A stainless control box on a jib needs its door. The box front is 300 mm wide; floor and roof sheets, 396 mm apart inside, carry ears that reach in front of it.

Zero is the middle of the box's front plane, seen from outside. The hinge is an upright M4 screw in each ear, 140 mm to the left and 13.5 mm forward, with a 0.8 mm washer between ear and door. A stay turns on an M4 screw in the door's top, 10 mm left and 12 mm forward. The lock's barrel is 19 mm across with two level flats 16 mm apart, centred 100 mm right and 25 mm down. Its seat must lie 22 mm forward for the cam to catch.

The door opens 95°. It keeps out dust and drips, and takes elbows and spanners. 200 a year.

A flat sheet would flex and have nowhere to put the hinge screws, so the door is a shallow pan: 1.5 mm 304, laser cut, with all four edges folded back 18 mm. The top and bottom edges then carry the 4.3 mm pivot holes, drilled in line after folding, and the top one the stay's hole.

The outer face lies 22 mm in front of the box, as the lock asks, which leaves a 4 mm gap behind the rim. The pan takes knocks, but alone it would keep out neither dust nor drips: the gap is open all round, and what runs off the roof's front edge would fall straight into it. So soft closed-cell foam strips, 25 mm thick, 18 mm wide and 402 mm long, are stuck down the inside of both sides. The right one is squeezed to 22 − 1.5 = 20.5 mm against the box's 22 mm side lip, and is cut out round the door's two rubber bumpers. The box's designer is asked for a clip-on bulb seal of soft rubber, 8 mm across, on the front edges of roof and floor, to fill the 4 mm. Under the roof its clip may be 2.5 mm thick, as the stay passes 3 mm below. The seal runs from the right lip to the ears, which leave the door only 0.8 mm. There the left strip closes the corners: it is pressed in between the folded edges, 394.4 − 2 × 1.5 = 391.4 mm apart, and behind them its ends spring out against roof and floor. As the door swings, its rear left edge turns on a radius of √(9² + 9.5²) = 13.1 mm about a hinge 13.5 mm from the box, so it just passes. A deeper rim would soon strike. Foam beside that edge would be nipped in the 0.4 mm that is left. To the right of the hinge there are 140 − (150 − 22) = 12 mm of lip, but foam would not land on them: its back lies 1.5 + 25 − 8.5 = 18 mm behind the hinge, so a strip that starts 2 mm to the right would reach the box at √(2² + 18² − 13.5²) = 12.1 mm, just miss the lip and be rolled up by its edge. The left strip therefore starts 9 mm to the right of the hinge. It comes in at √(9² + 18² − 13.5²) = 14.9 mm, clear of the lip, and as the door shuts it is pressed 12 − 9 = 3 mm sideways against the lip's edge.

It measures 298 × 394.4 mm, which leaves 0.8 mm for the washer at top and bottom. The lock's hole has flats, so the barrel cannot turn.

The model, in OpenSCAD:

```openscad
// Door. A pan whose outer face lies on z = 0, with its rim toward -z.

$fn = 96;
eps = 0.01;

BOX_H = 400;
BOX_DEEP = 195;
BOX_T = 1.5;
BOX_LID_T = 2;
DOOR_W = 298;
DOOR_DEEP = 18;
DOOR_GAP = 4;
DOOR_PLAY = 0.8;
DOOR_NOTCH = 0.5;
DOOR_H = BOX_H - 2 * (BOX_LID_T + DOOR_PLAY);
DOOR_FACE = BOX_DEEP + DOOR_GAP + DOOR_DEEP;
PIVOT_X = 9 - DOOR_W / 2;
PIVOT_IN = 8.5;
PIVOT_HOLE = 4.3;
STAY_DOOR_PIN = [-10, 10 - DOOR_FACE];
LOCK_X = 100;
LOCK_D = 19;
LOCK_FLAT = 16;
LOCK_DROP = 25;

// An upright block from bottom to top, with its two top corners rounded.
module rounded_top(half, bottom, top, radius) {
    hull() {
        for (side = [-1, 1])
            translate([side * (half - radius), top - radius])
                circle(radius);
        translate([-half, bottom])
            square([2 * half, 1]);
    }
}

// The section of a bent sheet: a flat face with a rim down each side.
module bent_section(half, thickness, radius) {
    difference() {
        rounded_top(half + thickness, -DOOR_DEEP, 0, radius + thickness);
        rounded_top(half, -DOOR_DEEP - eps, -thickness, radius);
    }
}

// A hole along y, from the place down to a depth.
module hole(diameter, place, depth) {
    translate(place + [0, eps, 0])
        rotate([90, 0, 0])
            cylinder(d = diameter, h = depth + 2 * eps);
}

module lock_hole() {
    intersection() {
        circle(LOCK_D / 2 + 0.15);
        square([2 * LOCK_D, LOCK_FLAT + 0.3], center = true);
    }
}

DOOR_STAY_HOLE = [STAY_DOOR_PIN[0], DOOR_H / 2, -DOOR_FACE - STAY_DOOR_PIN[1]];

x = DOOR_W / 2 - BOX_T;
y = DOOR_H / 2 - BOX_T;
margin = 2 * BOX_T + DOOR_NOTCH;

// Foam strips 25 thick are stuck on the inner face, down both sides: x from -131 to -113 and from 128 to 146
difference() {
    union() {
        translate([0, 0, -BOX_T / 2])
            cube([DOOR_W - 4 * BOX_T, DOOR_H - 4 * BOX_T, BOX_T], center = true);
        rotate([90, 0, 0])
            linear_extrude(DOOR_H - 2 * margin, center = true)
                bent_section(x, BOX_T, BOX_T);
        rotate([90, 0, 90])
            linear_extrude(DOOR_W - 2 * margin, center = true)
                bent_section(y, BOX_T, BOX_T);
    }
    hole(PIVOT_HOLE, [PIVOT_X, DOOR_H / 2, -PIVOT_IN], DOOR_H);
    hole(PIVOT_HOLE, DOOR_STAY_HOLE, BOX_T);
    translate([LOCK_X, -LOCK_DROP, -BOX_T - eps])
        linear_extrude(BOX_T + 2 * eps)
            lock_hole();
}
```
